This part closes the flat roof of a small bus between its curved tail and nose caps. Lengths run forward from the tail cap's edge, widths from the centre line.
- The nose cap begins at 3,657 mm. The steel cage below is flat on top and 1,330 mm wide; the skin is glued to it and must stay inside its sides.
- Two posts carry solar modules. Their feet stand on the skin and are screwed to tapped plates under it by four M10 screws each, at 892 ± 45 and 2,582 ± 45 mm, 220 and 400 mm to the left.
- Cable entries with grommets for 25 mm holes: at 367 and 3,067 mm, on the centre line.
- An antenna with an M12 stud: at 3,562 mm, on the centre line.
- A cable grommet for a 12.5 mm hole: at 70 mm, 560 mm to the left.
- Rain, sun, 0 to 45 °C in the shade. Nobody walks on it, but it is handled and washed.
- Ten a year.

I make the roof from one sheet, 3,657 × 1,318 mm, so there is no joint to leak between the caps. Its sides stop 6 mm inside the cage's faces.

The material is galvanised steel, 1.5 mm thick and painted. At about 57 kg it weighs nearly three times as much as aluminium of the same thickness. But it grows with the steel cage: over this length and 50 K, aluminium would move 2 mm more than the cage and work the adhesive at both ends.

The module posts clamp the skin between their feet and the plates below, so it is only squeezed there and needs no reinforcement. The eight screw holes are 15 mm wide, which leaves an M10 screw 2.5 mm each way. Holes of 11 mm would leave only 0.5 mm. That is too little: the two plates are 1,690 mm apart on a welded cage, which can well be 2 mm out. The posts' feet, bedded on sealant, still cover the wider holes. The other holes match the grommets and the antenna's stud.

Everything is laser cut in one go. The outer edges get a 0.3 mm chamfer, because hands meet them during fitting and washing.

The model, in build123d:

```python
"""Roof skin. X runs forward from midway between the bus's axles, so the tail cap's edge lies at x = -2082; y runs to the left from the centre line, and the underside lies on z = 0."""

import math
from build123d import *

TAIL_X = -2352
NOSE_X = 2170
SIDE_Y = 665
TAIL_R = 260
BROW_R, BROW_ANGLE, BROW_FLAT, NOSE_R = 330, 52, 80, 1300
SKIN_T = 1.5
EDGE_BREAK = 0.3  # the chamfer on cut edges that a hand meets
LOOM_HOLE = 25
GLAND_XS, ANTENNA_X = (-1715, 985), 1480
STUD_HOLE = 12.5  # for the antenna's M12 stud and the small cable grommet
MODULE_XS = (-1190, 500)
FOOT_BOLT = (45, 90)
FOOT_Y = 310
FOOT_HOLE = 15  # for M10 screws; the wide hole takes up the welded cage's scatter
SIDES = (-1, 1)


def polar(r, angle, centre=(0, 0)):
    return centre[0] + r * math.cos(math.radians(angle)), centre[1] + r * math.sin(math.radians(angle))


def outline(*corners):
    """A face through corners (x, y); (x, y, r) is rounded."""
    points, rounds = [Vector(c[0], c[1]) for c in corners], []
    for k, (p, corner) in enumerate(zip(points, corners)):
        if len(corner) < 3:
            rounds.append((p, None, p))
            continue
        a, b = (points[k - 1] - p).normalized(), (points[(k + 1) % len(points)] - p).normalized()
        half = math.acos(a.dot(b)) / 2
        back = corner[2] / math.tan(half)
        rounds.append((p + a * back, p + (a + b).normalized() * (corner[2] / math.sin(half) - corner[2]), p + b * back))
    edges = []
    for (start, middle, end), (following, _, _) in zip(rounds, rounds[1:] + rounds[:1]):
        if middle is not None:
            edges.append(Edge.make_three_point_arc(start, middle, end))
        if (following - end).length > 1e-6:
            edges.append(Edge.make_line(end, following))
    return face_up(edges)


def face_up(edges):
    face = Face(Wire(edges))
    return face if face.normal_at().Z > 0 else -face


def trace(start, heading, moves, offset=0):
    """Edges of a path of lengths and (radius, angle to the left), moved to its left by offset."""
    p, edges = polar(offset, heading + 90, start), []
    for move in moves:
        if isinstance(move, tuple):
            side = math.copysign(1, move[1])
            r = move[0] - side * offset
            centre = polar(r, heading + 90 * side, p)
            middle, end = [polar(r, heading - 90 * side + move[1] * f, centre) for f in (0.5, 1)]
            edges.append(Edge.make_three_point_arc(p, middle, end))
            heading += move[1]
        else:
            end = polar(move, heading, p)
            edges.append(Edge.make_line(p, end))
        p = end
    return edges


def path_end(start, heading, moves, offset=0):
    return tuple(trace(start, heading, moves, offset)[-1] @ 1)[:2]


def plate(t, shape, *holes, less=()):
    """A flat piece on the XY plane. Holes: (diameter, places)."""
    with BuildPart() as piece:
        with BuildSketch():
            add(shape)
            for cut_out in less:
                add(cut_out, mode=Mode.SUBTRACT)
            for d, places in holes:
                with Locations(*places):
                    Circle(d / 2, mode=Mode.SUBTRACT)
        extrude(amount=t)
    return piece.part


def long_edges(sheet, t):
    """Both edges of a sheet's outline and of its large openings."""
    sides = [face for face in sheet.faces() if face.area > t * face.outer_wire().length]
    rims = [edge for face in sides for wire in face.wires() if wire.length > 100 for edge in wire.edges()]
    return [edge for edge in rims if rims.count(edge) == 1]


def deburred(sheet, t, edge_break):
    """With no edge break, it is the sheet as the laser leaves it."""
    with BuildPart() as piece:
        add(sheet)
        if edge_break:
            chamfer(long_edges(piece.part, t), edge_break)
    return piece.part


def rectangle(x0, y0, x1, y1, r=0):
    return outline(*[(x, y, r) if r else (x, y) for x, y in ((x0, y0), (x1, y0), (x1, y1), (x0, y1))])


BROW_X = NOSE_X - path_end((0, 0), 0, [(BROW_R, -BROW_ANGLE), BROW_FLAT, (NOSE_R, BROW_ANGLE - 90)])[0]
FOOT_BOLTS = [(sx * FOOT_BOLT[0], sy * FOOT_BOLT[1]) for sx in SIDES for sy in SIDES]
SKIN_Y = SIDE_Y - 6
TAIL_LEAD = (TAIL_X + TAIL_R + 80, 560)
edge_break = EDGE_BREAK

bolts = [(x + dx, FOOT_Y + dy) for x in MODULE_XS for dx, dy in FOOT_BOLTS]
skin = plate(SKIN_T, rectangle(TAIL_X + TAIL_R + 10, -SKIN_Y, BROW_X - 10, SKIN_Y), (FOOT_HOLE, bolts), (STUD_HOLE, [(ANTENNA_X, 0), TAIL_LEAD]), (LOOM_HOLE, [(x, 0) for x in GLAND_XS]))

result = deburred(skin, SKIN_T, edge_break)
```
